This part carries the stator and both bearings of a drone's outrunner motor. We need 120,000 a year.

Datum z = 0 is the top of the motor mount, a 3.5 mm deck with a 34.05 mm bore. Four M4 × 10 screws come up through it on a 45 mm circle.

- Stator: bore 34.04 mm, 15 high, underside at z = 9, bonded. Its windings hang 3.5 mm lower from 39 mm radius outward.
- Bearings: two 6001-2RS C3, sealed on both sides, 28 mm outside and 8 wide, at z = −2 to 6 and z = 32 to 40. The outer rings are pressed in and the inner ones onto the shaft, which would take up a normal clearance.
- Between the inner rings is a 15 mm spacer, which turns.

The rotor pulls upward with 129 N at full thrust, and the pull enters through the lower inner ring. Peak torque on the stator is 5.9 N·m. The motor works in damp, dusty air.

Both bearing seats, the stator's seat and the pilot must run true to one another, so the base is turned from 6061-T6 bar, with the second side held in a collet.

A 34 mm sleeve, 42 mm long, does most of the work. Its lowest 2 mm centre it in the mount's bore; higher up it takes the stator. The bond carries 5.9 / 0.017 = 347 N over 1,600 mm², only 0.2 MPa.

The seats are bored to 27.98 mm for the press fit, which leaves a 3 mm wall. Between them the bore narrows to 25 mm. That makes a 1.5 mm shoulder behind each bearing and clears the spacer. The lower shoulder takes the rotor's lift directly.

The flange is 55 mm across, well inside the windings, and 7 mm thick, so the M4 screws find 6.5 mm of thread. A 39 mm step above it sets the stator at z = 9.

CAD program (CadQuery, mm):

```python
"""Motor base."""

import cadquery as cq

MOTOR_SCREWS = (22.5, 45, 360, 4)  # four M4 on a 45 mm circle
BASE_R, BASE_FLANGE, BASE_TOP, PILOT, SPIGOT_R = 27.5, 7, 40, 2, 17
BEARING_D = 28
BEARING_W = 8
BEARING_SEAT = 27.98
STATOR_Z = 9

seat, relief = BEARING_SEAT / 2, BEARING_D / 2 - 1.5
profile = [
    (seat + 0.3, -PILOT), (SPIGOT_R - 0.3, -PILOT), (SPIGOT_R, 0.3 - PILOT), (SPIGOT_R, 0), (BASE_R, 0), (BASE_R, BASE_FLANGE),
    (SPIGOT_R + 2.5, BASE_FLANGE), (SPIGOT_R + 2.5, STATOR_Z), (SPIGOT_R, STATOR_Z), (SPIGOT_R, BASE_TOP - 0.5), (SPIGOT_R - 0.5, BASE_TOP),
    (seat + 0.3, BASE_TOP), (seat, BASE_TOP - 0.3), (seat, BASE_TOP - BEARING_W), (relief, BASE_TOP - BEARING_W),
    (relief, BEARING_W - PILOT), (seat, BEARING_W - PILOT), (seat, 0.3 - PILOT),
]
body = cq.Workplane("XZ").polyline(profile).close().revolve(360, (0, 0, 0), (0, 1, 0))

# threads stand at the major diameter
screws = cq.Workplane("XY").polarArray(*MOTOR_SCREWS).circle(4 / 2).extrude(BASE_FLANGE + 1.5)

result = body.cut(screws)
```
